This part joins a prosthetic hand to its forearm and lets the hand tilt 20° each way. Measure everything from the tilt axis.

- Forearm cap: its flat top is 16 mm below the axis. It has a central M8 thread, a 12 mm register bore 1.7 mm deep, and a 3 mm dowel standing 4 mm proud, 10.5 mm toward the back of the hand. The cap is thick only within a 28 mm circle.
- Pivots: two pins of 6.96 mm, put in from the middle. On each side, springs under a 15 mm washer push outward with 780 N at 19.5 mm from the centre. A friction washer takes that force at 24 mm.
- Hand: its side plates turn outside the friction washers, with a 10 mm radius round the axis. Each has a stop slot at 8.8 mm radius, centred below the axis, for a 4.5 mm screw head.

The joint slips at 2.8 N m. Dry indoor use; 30 a year.

Two ears have to hold one axis true to the cap, so I mill ears and plate from one block of 6061 and ream both 7 mm pivot holes in one pass.

Each ear fills the 4.5 mm between the washers. Its 7.5 mm top radius just backs the 15 mm washer. The springs squeeze the ear through its thickness, so they don't bend it.

The plate is 4 mm thick, cut to 32 mm wide from a 60 mm circle, which reaches past the ears' outer faces. Its top is 11.5 mm below the axis and clears the turning side plates by 1.5 mm. Underneath, only a 28 mm seat touches the cap; the rest is 0.5 mm clear, so the bolt's force goes into the thick part of the cap.

An 11.96 mm register centres the clevis, and a 3.2 mm hole over the dowel stops it turning. An M2.5 thread in each ear, 8.8 mm below the axis, takes the stop screw.

The model, in CadQuery:

```python
"""Wrist clevis."""

from math import acos, atan2, cos, dist, pi, sin, sqrt
import cadquery as cq

CLEAR = {1.6: 1.8, 2: 2.4, 2.5: 2.9, 3: 3.4, 5: 5.3, 8: 8.4}
LEAD_IN = 0.3
EAR_X = 19.5
EAR_T = 4.5
EAR_R = 7.5
EAR_SHOULDER = (11.5, -2, 4.5)
PIVOT_HOLE = 7
TILT_STOP_R = 8.8
CAP_TOP = -16
PLATE_D, PLATE_W, PLATE_T, PLATE_LIFT, PLATE_SEAT_D, REGISTER_D, REGISTER_L, CLEVIS_DOWEL_Y, CLEVIS_DOWEL_HOLE = 60, 32, 4, 0.5, 28, 12, 1.5, 10.5, 3.2
PLATE_TOP = CAP_TOP + PLATE_LIFT + PLATE_T


def ray(circle, angle):
    return circle[0] + circle[2] * cos(angle), circle[1] + circle[2] * sin(angle)


def tangent(a, b):
    """The direction, in radians, of the outward normal of the line that runs from circle a to circle b; each is (u, v, radius)."""
    return (atan2(b[1] - a[1], b[0] - a[0]) - acos((a[2] - b[2]) / dist(a[:2], b[:2]))) % (2 * pi)


half, bottom = PLATE_W / 2, PLATE_TOP - PLATE_T

# Plate: a disc with two flats
corner = sqrt((PLATE_D / 2) ** 2 - half**2)
plate = (
    cq.Workplane("XY", origin=(0, 0, bottom))
    .moveTo(-corner, -half)
    .lineTo(corner, -half)
    .threePointArc((PLATE_D / 2, 0), (corner, half))
    .lineTo(-corner, half)
    .threePointArc((-PLATE_D / 2, 0), (-corner, -half))
    .close()
    .extrude(PLATE_T)
    .edges("|Z")
    .fillet(3)
)

# Ears: the front edge rises straight up to the shoulder
eye = (0, 0, EAR_R)
top = tangent(EAR_SHOULDER, eye)
back = tangent(eye, (-half, PLATE_TOP, 0))
ear = (
    cq.Workplane("YZ", origin=(EAR_X, 0, 0))
    .moveTo(-half, PLATE_TOP)
    .lineTo(half, PLATE_TOP)
    .lineTo(*ray(EAR_SHOULDER, 0))
    .threePointArc(ray(EAR_SHOULDER, top / 2), ray(EAR_SHOULDER, top))
    .lineTo(*ray(eye, top))
    .threePointArc(ray(eye, (top + back) / 2), ray(eye, back))
    .close()
    .extrude(EAR_T)
)

# Seat and register, as a profile of (radius, z)
foot = CAP_TOP - REGISTER_L
seat = (
    cq.Workplane("XZ")
    .polyline([
        (0, foot),
        (REGISTER_D / 2 - 0.32, foot),
        (REGISTER_D / 2 - 0.02, foot + LEAD_IN),
        (REGISTER_D / 2 - 0.02, CAP_TOP),
        (PLATE_SEAT_D / 2, CAP_TOP),
        (PLATE_SEAT_D / 2, bottom),
        (0, bottom),
    ])
    .close()
    .revolve(360, (0, 0, 0), (0, 1, 0))
)

# Holes down through the plate, and along x through both ears
plate_holes = (
    cq.Workplane("XY", origin=(0, 0, PLATE_TOP))
    .circle(CLEAR[8] / 2)
    .extrude(-20)
    .moveTo(0, CLEVIS_DOWEL_Y)
    .circle(CLEVIS_DOWEL_HOLE / 2)
    .extrude(-20)
)
cross_holes = (
    cq.Workplane("YZ")
    .circle(PIVOT_HOLE / 2)
    .extrude(100, both=True)
    .moveTo(0, -TILT_STOP_R)
    .circle(2.5 / 2)
    .extrude(100, both=True)
)

result = (
    plate.union(ear)
    .union(ear.mirror("YZ"))
    .union(seat)
    .cut(plate_holes)
    .cut(cross_holes)
)
```
